A quadcopter's centre frame is two 1.2 mm aluminium plates, 40 mm apart face to face and joined by slim standoffs. When the rotors roll the aircraft, the plates try to slide sideways over each other. Design the piece that stops this at each end of the frame.

Take the frame's centreline and the plates' end edge as datum. Each plate has two 3.4 mm holes, 40 mm either side of the centreline and 5 mm in from the edge. M3 screws enter them from outside, and nobody can reach between the plates afterwards. At the rear end a 6 mm standoff stands on the centreline, with its axis 0.2 mm outside the edge. At both ends two more stand 50 mm either side of the centreline, 16 mm in from the edge. On the lower plate at the front, a window's rubber edging stands 0.8 mm high and reaches to 12 mm from the edge, up to 34 mm either side of the centreline. Stay within 15 mm of the edge. Allow for 140 N of sideways shear at each end. Air must pass, and so must, at the rear, an antenna lead in a bush for an 11 mm hole, 10 mm off centre at mid-height. We need 300 a year.

The plates need a shear panel that can be screwed blind from both sides. A channel does this in one piece: its back is the panel and its flanges lie against the plates. It is laser-cut from 1.21 mm 5052, which bends well, and folded to 40 mm high, 92 mm wide and 12.5 mm deep.

The flanges have 4.25 mm holes, +0.08/0, for self-clinching M3 nuts, 80 mm apart, since no spanner fits inside. The nuts' shanks measure up to 4.22 mm, so a 4.2 mm hole would be up to 0.02 mm too small to let them in. The shear makes a couple of 140 x 0.04 = 5.6 N m, which pulls on a screw with at most 5.6/0.08 = 70 N.

Four 11 mm holes on a 20 mm pitch let air through, and one takes the lead's bush. They leave 48 mm of the panel's width, so the mean shear stress is 140/(48 x 1.21) = 2.4 MPa. A 9 mm round notch in each flange clears the standoff by 1.5 mm. The channel's ends clear the side standoffs by 2.3 mm, and the 2.7 mm outer radius of its lower bend clears the rubber edging by 0.2 mm.

The model, in CadQuery:

```python
"""Frame web. A channel between the main plates, which keeps them from shearing sideways when the rotors roll the aircraft. y = 0 on its back, 12.5 mm inside the plates' end edge, and z = 0 midway between the plates."""

import cadquery as cq

SIDES = (1, -1)
PLATE_GAP = 40
PLATE_END = 128
WEB_T, WEB_R, WEB_W, WEB_FLANGE = 1.21, 1.5, 92, 12.5
WEB_Y = PLATE_END - WEB_FLANGE  # its back
WEB_SCREW_PITCH, WEB_SCREW_Y, WEB_NOTCH_D = 80, 123, 9
WEB_HOLE, WEB_HOLE_PITCH, WEB_HOLES = 11, 20, 4
CLINCH_HOLE = 4.25  # +0.08/0, for shanks of up to 4.22
BULKHEAD_HOLE = 8
BATTERY = (56, 100, 108)
PAD = (50, 84, 2)
BATTERY_Y = BULKHEAD_HOLE + PAD[2] + BATTERY[1] / 2
GATE_PAD, GATE_SQUEEZE = (26, 60, 6), 1.8
GATE_Y = BATTERY_Y + BATTERY[1] / 2 + GATE_PAD[2] - GATE_SQUEEZE  # front face of the gate behind the battery, which the rear standoff holds
GATE_SCREW_Y = GATE_Y + 14

inside = (
    cq.Workplane("XY")
    .box(WEB_W, WEB_FLANGE - WEB_T, PLATE_GAP - 2 * WEB_T, centered=(True, False, True))
    .edges("|X and <Y").fillet(WEB_R)
    .translate((0, WEB_T, 0))
)

web = (
    cq.Workplane("XY")
    .box(WEB_W, WEB_FLANGE, PLATE_GAP, centered=(True, False, True))
    .edges("|X and <Y").fillet(WEB_R + WEB_T)
    .cut(inside)
    .edges("|Z and >Y").fillet(WEB_R)
)

web = (
    web.copyWorkplane(cq.Workplane("XY", origin=(0, 0, PLATE_GAP / 2)))
    .pushPoints([(side * WEB_SCREW_PITCH / 2, WEB_SCREW_Y - WEB_Y) for side in SIDES])
    .hole(CLINCH_HOLE)
    .pushPoints([(0, GATE_SCREW_Y - WEB_Y)])
    .hole(WEB_NOTCH_D)  # clears the rear standoff on the centreline
    .copyWorkplane(cq.Workplane("XZ"))
    .rarray(WEB_HOLE_PITCH, 1, WEB_HOLES, 1)
    .hole(WEB_HOLE)  # for air, and the antenna's lead
)

result = web
```
